- Closes the open side of a drone's motor pod, lets cooling air in and carries a lamp board.
- Datum: the motor's axis on the pod's open face; x outward along the arm, z into the pod.
- Pod: 60 mm round, with a 30 mm wide neck that ends at x = −28. M2.5 threads at y ±26. Inside radius 26.5 mm.
- Air must reach four 16 × 8 mm slots, 18 mm from the axis, deeper in the pod.
- Lamp board: 20 × 9 × 1.6 mm, upright across x, its inner face at x = 22, shining outward.
- The arm's sleeve, 29 mm in diameter, has its axis at z = 12 and runs from x = −28 to −60. A 6 mm glue hole at x = −47 faces this side and must be covered.
- Rain and propeller wash; 400 a year.

Grille, lamp holder and cover for the glue hole can be one piece if it is printed, so I sinter it in PA12 without tooling.

The plate is 2 mm thick and follows the pod's outline. Two rings of openings, 6.5 and 7.5 mm wide, lie before the pod's air slots, and ten 2 mm spokes divide them. A solid strip closes the grille's outer edge at the lamp. Two 9 mm posts rise from it, and the board is bonded to their outer faces at x = 22.

The sleeve bulges 2.5 mm past the pod's face. A 20 mm wide tongue therefore runs out to x = −60 with a hollow of 29.5 mm diameter, which leaves 0.25 mm around the sleeve. Its floor is 1.35 mm at the thinnest, enough for a cover that carries no load. Endwise, a plate that ended at x = −28 would lie hard against the end face of the sleeve's bulge. The screws give only 0.2 mm of play and sintering can miss by 0.3 mm over this length, so the cap might not go on. The hollow is therefore cut after the plate is added, which sets the plate's edge back 0.3 mm there, to x = −27.7. With the screws' play that leaves 0.5 mm for the miss. Two 2.9 mm holes take the screws.

The part in build123d (millimetres):

```python
"""Pod cap. Its tongue runs along the mount's sleeve and covers the glue port."""

from build123d import *

WALL = 1.6  # printed covers
SEAM = 0.3
PRINT_PLAY = 0.5
M25_CLEAR = 2.9
BOARD_T = 1.6
SLEEVE_D = 29
POD_D = 60
POD_Z = -12
POD_FLAT = -28
POD_NECK = 30
MOUNT_END = -60
CAP_T = 2
CAP_SCREW_R = 26
CAP_TONGUE = 20
LAMP_X = 22
LAMP_BOARD = (20, 9)
CUT = Mode.SUBTRACT
X = Vector(1, 0, 0)
Z = Vector(0, 0, 1)


def block(xs, ys, zs, mode=Mode.ADD):
    """A box between two values on each axis; a single number is a width about zero."""
    spans = [sorted(s) if isinstance(s, tuple) else (-s / 2, s / 2) for s in (xs, ys, zs)]
    with Locations(tuple((a + b) / 2 for a, b in spans)):
        Box(*(b - a for a, b in spans), mode=mode)


def peg(at, way, d, length, mode=Mode.ADD):
    """A round boss or hole that starts at a point."""
    with Locations(Plane(at, z_dir=way)):
        Cylinder(d / 2, length, align=(Align.CENTER, Align.CENTER, Align.MIN), mode=mode)


def pod_outline(end=POD_FLAT):
    """A disc that blends into the neck which carries the sleeve."""
    with BuildSketch() as outline:
        Circle(POD_D / 2)
        Rectangle(-MOUNT_END, POD_NECK, align=(Align.MAX, Align.CENTER))
        fillet(outline.vertices().filter_by(lambda v: POD_FLAT < v.X < 0), 8)
        with Locations((end, 0)):
            Rectangle(POD_D, POD_D, align=(Align.MAX, Align.CENTER), mode=CUT)
    return outline.sketch


def make_short_pod_cap():
    """The cap without its tongue: plate, grille and lamp posts. z = 0 is the face that lies on the pod."""
    with BuildPart() as cap:
        extrude(pod_outline(), CAP_T, dir=-Z)
        chamfer(cap.edges().group_by(Axis.Z)[0], 0.6)
        with BuildSketch():
            for inner, outer in ((6, 12.5), (14.5, 22)):
                with BuildSketch(mode=Mode.PRIVATE) as ring:
                    Circle(outer)
                    Circle(inner, mode=CUT)
                add(ring.sketch)
            with PolarLocations(14, 10):
                Rectangle(22, 2, mode=CUT)
        extrude(amount=-CAP_T, mode=CUT)
        block((LAMP_X - 2, LAMP_X + BOARD_T), LAMP_BOARD[0] - 2, (-CAP_T, 0))
        for s in (1, -1):  # two posts carry the lamp board
            block((LAMP_X - 2, LAMP_X), (s * 6, s * 9), (0, LAMP_BOARD[1]))
            peg((0, s * CAP_SCREW_R, 0), -Z, M25_CLEAR, CAP_T, CUT)
    return cap.part


with BuildPart() as cap:
    block((MOUNT_END, POD_FLAT + 2 * CAP_T), CAP_TONGUE, (-POD_Z - SLEEVE_D / 2 - WALL, 0))
    fillet(cap.edges().filter_by(Axis.Z).group_by(Axis.X)[0], 3)
    chamfer(cap.edges().group_by(Axis.Z)[0], 0.6)
    add(make_short_pod_cap())
    # the sleeve's hollow comes last, so that the plate too clears the sleeve's end face
    peg((POD_FLAT + SEAM, 0, -POD_Z), -X, SLEEVE_D + PRINT_PLAY, POD_D, CUT)

result = cap.part
```
